We need the top cover of a small camera drone, 30,000 a year. Datum: craft centre on the frame's rim, x aft, z up.

- Frame walls: nose x -41.5, tail 37.5, sides y ±20.
- Duct rims: 50 mm circles at (±42.5, ±40), 0.8 above datum.
- Screws, 1.4 mm, rise 4.8 above datum at (-30, ±13.3) and (28, ±7.8), through centring sockets 3.35 wide and 0.7 deep.
- Camera barrel: 12 mm, axis z 2.7, reaching x -43.6.
- A folding aerial has 1.2 mm lugs at y ±5.5 on a 1 mm coiled spring pin at x 36.8, z 6.9. Hold it 22° back from upright and folded 68° further, where its underside is 3.2 behind the pin. Two 0.81 mm leads pass up to it; their plugs, 2.6 wide and 1.6 thick, must go through the roof.
- Two 1.2 mm supply leads lie in a tail notch, floor z -2; pinch them by 0.2.
- A 34 x 22 mm plate, top at z 5.4, sheds 2.5 W into moving air.
- Load: 20 N down on the roof.

The cover must take a landing on its back and still let heat out. I mould it in PC-ABS with a 1.1 mm shell. A crowned spine with bevelled sides stiffens the roof without thicker walls.

Air passes through a low scoop, four cross slots and, on each side, thirteen slanted slots and a tail vent. The slots widen upward for draft, and the louvre bars' roots are about as thick as the shell, so that they fill.

Four 3.2 mm bosses with 1.1 mm pilots take the screws. The rim is notched 0.4 mm clear of the duct rims.

At the tail, two ears grip the pin in 0.99 mm holes, the only features that need slides. Slots beside them take the aerial's lugs: their floors stop it upright, and a small block stops it folded. A V-rib on each ear clicks into the lug at both positions. A solid tongue ends at z -1, which leaves 1.0 mm for the 1.2 mm leads.

The model, in FreeCAD:

```python
"""Canopy. Here z = 0 lies 28.9 below the brief's datum, the frame's rim, which is at RIM_Z. The fin is the folding aerial."""

import math
import FreeCAD as App
import Part
from FreeCAD import Vector

DUCT_TOP = 29.7
LIP_EDGE = 28.9
RIM_Z = LIP_EDGE
WALL_T = 1.3
TAIL_X = 37.5
SUPPLY_Z, SUPPLY_LEAD_D, SUPPLY_PINCH, SUPPLY_BOW_X = 27.4, 1.2, 0.2, TAIL_X + 0.8  # the canopy clamps the supply leads in a notch of the tail wall, and they turn down where the clamp ends
SCREW_D = 1.4
PILOT_D = 1.1
BOSS_D = 3.2
CANOPY_SCREWS = [(-30, -13.3), (-30, 13.3), (28, -7.8), (28, 7.8)]
SHELL = 1.1
FLANKS = [  # z, nose x, half width, tail x
    (28, -43.1, 20.9, 38.7), (30.8, -42.8, 20.6, 38.6), (33.6, -42.1, 19.8, 38.4),
    (36.4, -40.7, 18.2, 38.1), (39.2, -38.1, 15.7, 37.7), (42, -34.3, 12.6, 37.2)]
NOSE_DEPTH, NOSE_FULLNESS, TAIL_BOW = 15, 2.3, 4.4
ROOF = [  # x, crown z, spine's edge y and z, foot of the bevel y and z, shoulder z at y = 18
    (-45, 41.4, 9.6, 39.7, 11.9, 36.7, 35.2), (-34, 41.5, 9.5, 39.7, 11.8, 36.7, 35.4),
    (-20, 41.5, 9.4, 39.7, 11.8, 36.7, 35.6), (-7, 41.3, 9.0, 39.6, 11.4, 36.8, 36),
    (3, 41, 7.9, 39.6, 11.0, 37.1, 36.3), (13, 40.4, 7.1, 39.4, 10.5, 37.3, 36.5),
    (24, 39.3, 6.7, 38.6, 9.8, 37.2, 36.2), (31, 38.1, 6.4, 37.6, 9.2, 36.6, 35.4),
    (36, 35.3, 6.3, 35.1, 9.0, 34.7, 34.3), (41, 34.1, 6.3, 33.9, 9.0, 33.5, 33.1)]
RAMP = [(-46, 40.9, 11.2, 38.8), (-34, 41.2, 10.6, 39.1), (-24, 41, 9.8, 39.2), (-14, 40.3, 8.5, 38.9), (-4, 39, 7.5, 38.1)]  # x, middle z, half width, edge z
SCOOP_X, SCOOP_R, SCOOP_BEAD_R, SCOOP_BEAD_H = -6.3, 35, 0.8, 0.35
ARCH_W, ARCH_SPRING, ARCH_TOP, ARCH_BROW_X, ARCH_DIP = 13.6, 31.2, 39.6, -37.6, 20  # its ceiling dips inward, so that the brow isn't a feather edge
LOUVRES, LOUVRE_T, LOUVRE_DEPTH, LOUVRE_TAPER = 12, 1.35, 2.2, 4  # the bars' roots are about as thick as the shell, so that they fill
LOUVRE_INNER, LOUVRE_OUTER = (-18.0, 4.0), (-14.4, 3.55)  # first x and pitch at each end
WINDOW_INNER = [(-20, 12.5), (0, 11.8), (13, 11.2), (24, 10.5), (32, 9.9)]
WINDOW_OUTER = [(-17, 17.2), (0, 17.4), (16, 17.1), (25, 16.4), (28, 15.2)]
GRILLE_X, GRILLE_PITCH, GRILLE_SLOT, GRILLE_HALF, GRILLE_RIB_Y, GRILLE_RIB_T = 11.8, 3.9, 2.7, (7.8, 7.5, 7.1, 6.6), 4.6, 1.2
TAIL_VENT = [(33.0, 9.6), (35.4, 9.6), (34.6, 12.6), (31.0, 14.8)]
LIP_CLEAR = 0.4
LIP_NOTCHES = [[(-42, 16.5), (-37, 12.8), (-26.4, 18), (-26.4, 23), (-42, 23)],  # their ends are square to the wall
               [(38.3, 16.2), (38.3, 23), (26.4, 23), (26.4, 18), (33.5, 14.4)]]
PIVOT_X = 36.8
PIVOT_Z = 35.8
BUFFER_W = 8
BUFFER_H = 1.1
FIN_BASE = 3.2
LUG_Y = 5.5
LUG_T = 1.2
SLOT_FLOOR = 2.45
SLOT_FRONT = 4.05
PIN_HOLE = 0.99
PIN_LEAD = 0.12
EAR_R = 1.5
EAR_T = 1.7
EAR_Y, SLOT_Y = LUG_Y - LUG_T / 2 - 0.1, LUG_Y + LUG_T / 2 + 0.4
DETENT_FROM = 1.2
DETENT_H = 0.32
DETENT_FLANK = 30


def tan(degrees):
    return math.tan(math.radians(degrees))


def polar(r, degrees):
    return r * math.cos(math.radians(degrees)), r * math.sin(math.radians(degrees))


def between(points, x):
    """The y of a chain of straight lines at x."""
    k = max([0] + [i for i, p in enumerate(points[:-1]) if p[0] <= x])
    (x0, y0), (x1, y1) = points[k], points[k + 1]
    return y0 + (y1 - y0) * (x - x0) / (x1 - x0)


def even(rows, count):
    """Rows at even steps of their first size, on curves that never overshoot the given ones."""
    rates = [[(v - u) / (b[0] - a[0]) for u, v in zip(a, b)] for a, b in zip(rows, rows[1:])]
    slopes = [rates[0], *([2 * p * q / (p + q) if p * q > 0 else 0 for p, q in zip(a, b)] for a, b in zip(rates, rates[1:])), rates[-1]]
    out = []
    for i in range(count):
        x = rows[0][0] + (rows[-1][0] - rows[0][0]) * i / (count - 1)
        k = max(j for j in range(len(rows) - 1) if rows[j][0] <= x)
        h = rows[k + 1][0] - rows[k][0]
        t = (x - rows[k][0]) / h
        out.append([(1 + 2 * t) * (1 - t) ** 2 * a + t * (1 - t) ** 2 * h * p + t * t * (3 - 2 * t) * b + t * t * (t - 1) * h * q
                    for a, b, p, q in zip(rows[k], rows[k + 1], slopes[k], slopes[k + 1])])
    return out


def polygon(points):
    """A closed wire of straight lines."""
    return Part.makePolygon(points + points[:1])


def narrowed(points, by):
    """A level outline with each of its sides moved inward."""
    area = sum(a.cross(b).z for a, b in zip(points, points[1:] + points[:1]))
    up = Vector(0, 0, math.copysign(1, area))
    out = []
    for a, b, c in zip(points[-1:] + points[:-1], points, points[1:] + points[:1]):
        m, n = up.cross((b - a).normalize()), up.cross((c - b).normalize())
        out.append(b + (m + n) * (by / (1 + m.dot(n))))
    return out


def prism(points, z0, z1, draft=0):
    """An outline at z0, drawn to z1 and narrowing by the draft."""
    start = [Vector(x, y, z0) for x, y in points]
    way = Vector(0, 0, z1 - z0)
    if not draft:
        return Part.Face(polygon(start)).extrude(way)
    end = [p + way for p in narrowed(start, abs(z1 - z0) * tan(draft))]
    return Part.makeLoft([polygon(start), polygon(end)], True, True)


def block(x0, x1, y0, y1, z0, z1, draft=0):
    return prism([(x0, y0), (x1, y0), (x1, y1), (x0, y1)], z0, z1, draft)


def turned(points):
    """An outline of (r, z) turned about Z."""
    face = Part.Face(polygon([Vector(r, 0, z) for r, z in points]))
    return face.revolve(Vector(0, 0, 0), Vector(0, 0, 1), 360)


def peg(at, d, z0, z1, draft=0):
    """A round post, or a hole's pin: d across at z0, narrowing toward z1."""
    post = turned([(0, z0), (d / 2, z0), (d / 2 - abs(z1 - z0) * tan(draft), z1), (0, z1)])
    return post.translated(Vector(at[0], at[1], 0))


def pilot(at, z, depth):
    """The hole for a thread-forming screw, with its lead-in; depth is negative downward."""
    way = math.copysign(1, depth)
    hole = turned([(0, z), (SCREW_D / 2, z), (PILOT_D / 2, z + 0.3 * way), (PILOT_D / 2, z + depth), (0, z + depth)])
    return hole.translated(Vector(at[0], at[1], 0))


def both(*shapes):
    """Each shape and its mirror image on the other side of the craft."""
    return [s for shape in shapes for s in (shape, shape.mirror(Vector(0, 0, 0), Vector(0, 1, 0)))]


def loft(wires):
    """A smooth solid through the wires."""
    return Part.makeLoft(wires, True, False, False, 8)


def arched(points, middle):
    """Straight lines from point to point, closed by an arc through the middle."""
    return Part.Wire(Part.makePolygon(points).Edges + [Part.Arc(points[-1], middle, points[0]).toShape()])


def flanks(inset=0.0):
    """Nose, sides and tail, lofted upward through plan outlines."""
    wires = []
    for k, (z, nose, half, tail) in enumerate(FLANKS):
        a, b = FLANKS[max(k - 1, 0)], FLANKS[min(k + 1, len(FLANKS) - 1)]
        nose_in, half_in, tail_in = (inset * math.hypot(1, (b[i] - a[i]) / (b[0] - a[0])) for i in (1, 2, 3))
        depth, nose, half, tail = NOSE_DEPTH - nose_in, nose + nose_in, half - half_in, tail - tail_in
        front = [polar(1, t) for t in (13, 30, 47, 64, 80)]
        side = [(nose + depth * (1 - c ** (2 / NOSE_FULLNESS)), (half - 0.5) * s ** (2 / NOSE_FULLNESS)) for c, s in front]
        side += [(-17, half - 0.2), (0, half), (18, half - 0.15), (tail - TAIL_BOW, half - 0.9)]
        points = [Vector(x, -y, z) for x, y in side[::-1]] + [Vector(nose, 0, z)] + [Vector(x, y, z) for x, y in side]
        steps = [-77, -61, -43, -26, -17, -13, -9.5, -6, -3, 0, 3, 6, 9.5, 13, 17, 26, 43, 61, 77]
        steps = [s + math.copysign(min(abs(s), 17) * 0.75, s) for s in steps]
        curve = Part.BSplineCurve()
        curve.interpolate(Points=points, Parameters=steps)
        wires.append(Part.Wire([curve.toShape(), Part.Arc(points[-1], Vector(tail, 0, z), points[0]).toShape()]))
    return loft(wires)


def roof(inset=0.0):
    """All that lies under the roof: a crowned spine, a bevel on each side of it, and the shoulders."""
    wires = []
    for x, crown, edge_y, edge_z, foot_y, foot_z, shoulder in even(ROOF, 24):
        down = inset * (1.12 if 29 < x < 37 else 1.03)
        far = foot_z + (shoulder - foot_z) * (24 - foot_y) / (18 - foot_y)
        side = [(edge_y - 0.45 * inset, edge_z - down), (foot_y - 0.45 * inset, foot_z - down + 0.05 * inset), (24, far - down), (24, RIM_Z - inset / 2)]
        points = [Vector(x, y, z) for y, z in side] + [Vector(x, -y, z) for y, z in side[::-1]]
        wires.append(arched(points, Vector(x, 0, crown - down)))
    return loft(wires)


def ramp(inset=0.0):
    """The air over the front of the spine, which dips into the scoop's mouth."""
    wires = []
    for x, middle, half, edge in RAMP:
        y, z = half + 0.6 * inset, edge - 1.3 * inset
        points = [Vector(x, y, z), Vector(x, y + 2.5, z + 6), Vector(x, -y - 2.5, z + 6), Vector(x, -y, z)]
        wires.append(arched(points, Vector(x, 0, middle - inset)))
    return loft(wires).common(peg((SCOOP_X - SCOOP_R, 0), 2 * SCOOP_R - 0.5 * inset, RIM_Z, 50))


def scoop_bead():
    """The rounded lip over the scoop's mouth; it runs out in the bevels."""
    crown, edge_y, edge_z = (between([(row[0], row[k]) for row in ROOF], SCOOP_X) for k in (1, 2, 3))
    at = lambda y, z: Vector(SCOOP_X - SCOOP_R + math.sqrt((SCOOP_R + 0.6) ** 2 - y * y), y, z + SCOOP_BEAD_H - SCOOP_BEAD_R)
    start = at(-edge_y + 0.3, edge_z - 0.2)
    path = Part.Arc(start, at(0, crown), at(edge_y - 0.3, edge_z - 0.2)).toShape()
    center, axis = path.Curve.Center, path.Curve.Axis
    circle = Part.Circle(start, axis.cross(start - center), SCOOP_BEAD_R)
    face = Part.Face(Part.Wire([circle.toShape()]))
    return face.revolve(center, axis, math.degrees(path.LastParameter - path.FirstParameter))


def louvre_slots():
    """The slots of one shoulder, from the nose back."""
    def bar(k, shift):
        xi, xo = (first + k * pitch for first, pitch in (LOUVRE_INNER, LOUVRE_OUTER))
        slant = math.hypot(1, (xo - xi) / (between(WINDOW_OUTER, xo) - between(WINDOW_INNER, xi)))
        xi, xo = xi + shift * slant, xo + shift * slant
        return (xi, between(WINDOW_INNER, xi)), (xo, between(WINDOW_OUTER, xo))
    half = LOUVRE_T / 2
    slots = [[*bar(0, -half - 1), *bar(0, -half)[::-1]]]
    slots += [[*bar(k, half), *bar(k + 1, -half)[::-1]] for k in range(LOUVRES - 1)]
    return slots + [[*bar(LOUVRES - 1, half), (26.6, 15.9), (28.2, 14.6), (31.0, between(WINDOW_INNER, 31.0))]]


def grille_cuts():
    """Four cross slots, sunk to the two ribs and open beside them; the last has a closed tongue."""
    cuts, inner, outer = [], GRILLE_RIB_Y - GRILLE_RIB_T / 2, GRILLE_RIB_Y + GRILLE_RIB_T / 2
    for k, half in enumerate(GRILLE_HALF):
        x0 = GRILLE_X + k * GRILLE_PITCH
        x1, last = x0 + GRILLE_SLOT, k == len(GRILLE_HALF) - 1
        crown = between([r[:2] for r in ROOF], x1)
        rib, low, top = crown - 1.15, crown - 4.5, crown + 2
        end = [(x0, half), (x1 - 0.7, half - 0.15), (x1, half - 1)] if last else [(x0, half), (x1, half - 0.25)]
        outside = prism([(x0, outer), *end, (x1, outer)], low, top, -0.7)
        through = [] if last else [block(x0, x1, -inner, inner, low, top, -0.7)]
        grow = (rib - low) * tan(0.7)
        cross = block(x0 - grow, x1 + grow, -outer - 0.1, outer + 0.1, rib, top, -0.7)
        cuts.append(cross.fuse([*both(outside), *through]).removeSplitter())
    return cuts


def detent(start, end):
    """A low V-rib on the ear's face at +y, from start to end below the pivot."""
    tip = EAR_Y + DETENT_H
    half = DETENT_H / tan(DETENT_FLANK) + 0.1
    return prism([(-half, tip - DETENT_H), (-0.1, tip), (0.1, tip), (half, tip - DETENT_H), (half, EAR_Y - 0.3), (-half, EAR_Y - 0.3)], -end, -start)


def lug_slot():
    """The slot for the fin's lug on +y, with room for it to spring. Its floor stops the fin upright."""
    slot = block(PIVOT_X - SLOT_FRONT, 42, EAR_Y, SLOT_Y, PIVOT_Z - SLOT_FLOOR, 42, -0.5)
    return slot.cut(detent(DETENT_FROM, SLOT_FLOOR).translated(Vector(PIVOT_X, 0, PIVOT_Z)))


def lead_slot():
    """The antenna leads leave beside the left lug; their plugs pass it one after the other."""
    return block(33.5, 36.1, -2.7, 0.5, 32.5, 39.5)


def canopy_openings():
    """What is cut from above."""
    vents = both(*(prism(s, 32.9, 39, -LOUVRE_TAPER) for s in louvre_slots()), prism(TAIL_VENT, 32.9, 40, -0.7))
    return [*vents, *grille_cuts(), *both(lug_slot()), lead_slot()]


def rim_notches():
    """What is cut from below: the arch for the lens, and room for the ducts' lips."""
    half, x, deep = ARCH_W / 2, -48, 12.3
    rise = (ARCH_BROW_X - x) * tan(ARCH_DIP)
    foot, spring, haunch = Vector(x, half + 0.1, RIM_Z - 1), Vector(x, half - 0.2, ARCH_SPRING + rise), Vector(x, 4.7, ARCH_TOP - 2.8 + rise)
    left = lambda p: Vector(p.x, -p.y, p.z)
    bow = Part.BSplineCurve()
    bow.interpolate(Points=[spring, haunch, Vector(x, 0, ARCH_TOP + rise), left(haunch), left(spring)],
                    InitialTangent=Vector(0, -0.08, 1), FinalTangent=Vector(0, -0.08, -1))
    arch = Part.Face(Part.Wire([Part.makeLine(foot, spring), bow.toShape(), Part.makeLine(left(spring), left(foot)), Part.makeLine(left(foot), foot)]))
    return [arch.extrude(Vector(deep, 0, -deep * tan(ARCH_DIP))), *both(*(prism(notch, RIM_Z - 1, DUCT_TOP + LIP_CLEAR, 2) for notch in LIP_NOTCHES))]


def fin_ears():
    outline = [(-EAR_R, 0), (-EAR_R - 0.05, -1.6), (EAR_R, -1.6), (EAR_R, 0)]
    points = [Vector(PIVOT_X + x, EAR_Y, PIVOT_Z + z) for x, z in outline]
    ear = Part.Face(arched(points, Vector(PIVOT_X, EAR_Y, PIVOT_Z + EAR_R)))
    return both(ear.extrude(Vector(0, -EAR_T, 0)))


def on_pivot(side, y):
    """On the fin's axis at y on one side, with z toward the middle."""
    return App.Placement(Vector(PIVOT_X, side * y, PIVOT_Z), App.Rotation(Vector(1, 0, 0), 90 * side))


def pin_hole(side, reach=2):
    """Through one ear, with a lead-in."""
    r = PIN_HOLE / 2
    hole = turned([(0, -reach), (r + PIN_LEAD, -reach), (r + PIN_LEAD, 0.05), (r, 0.05 + 2 * PIN_LEAD), (r, EAR_T), (0, EAR_T)])
    return hole.transformed(on_pivot(side, EAR_Y).toMatrix())


def supply_rib(z, draft):
    return block(TAIL_X - WALL_T / 2, SUPPLY_BOW_X, -SUPPLY_LEAD_D + 0.05, SUPPLY_LEAD_D - 0.05, RIM_Z, z, draft)


def supply_tongue():
    """The end of a rib inside the tail: it enters the frame's notch and presses on the supply leads."""
    return supply_rib(SUPPLY_Z + (SUPPLY_LEAD_D - SUPPLY_PINCH) / 2, 3)


def canopy_body():
    buffer = block(PIVOT_X, PIVOT_X + FIN_BASE, -BUFFER_W / 2, BUFFER_W / 2, RIM_Z, RIM_Z + BUFFER_H, 0.7)
    return flanks().common(roof()).fuse(scoop_bead()).cut(ramp()).fuse([*fin_ears(), buffer, supply_tongue()])


def canopy_room():
    """The inside, less the depth of louvres and grille, the bosses, the seats of the fin, and the rib and tongue that clamp the supply leads."""
    shoulder = [(-22.1, 11.1), (0, 10.35), (24, 9.05), (32.8, 8.4), (29.6, 15.2), (26, 19), (-17.7, 19), (-17.7, 17.6)]
    grille = [(GRILLE_X - 1.2, -8.9), (27.5, -7.7), (27.5, 7.7), (GRILLE_X - 1.2, 8.9)]
    under = roof(LOUVRE_DEPTH)
    deep = [*both(prism(shoulder, 32.5, 42, -1).cut(under)), prism(grille, 36.5, 42, -1).cut(under.translated(Vector(0, 0, -0.35)))]
    bosses = [peg(at, BOSS_D, RIM_Z, 39.5, -1).cut(pilot(at, RIM_Z, 6)) for at in CANOPY_SCREWS]
    seats = both(block(PIVOT_X - SLOT_FRONT - 1.1, 40, LUG_Y - 2.5, SLOT_Y + 1, PIVOT_Z - SLOT_FLOOR - 1, 39.5, -1))
    room = flanks(SHELL).common(roof(SHELL)).cut(ramp(SHELL)).cut(deep)
    return room.cut([*bosses, *seats, supply_rib(PIVOT_Z, -1), supply_tongue()])


def make_canopy():
    canopy = canopy_body().cut(canopy_room())
    canopy = canopy.cut(rim_notches())
    canopy = canopy.cut(canopy_openings())
    canopy = canopy.cut([pin_hole(side) for side in (-1, 1)])
    return canopy.removeSplitter()


result = make_canopy()
Part.show(result)
```
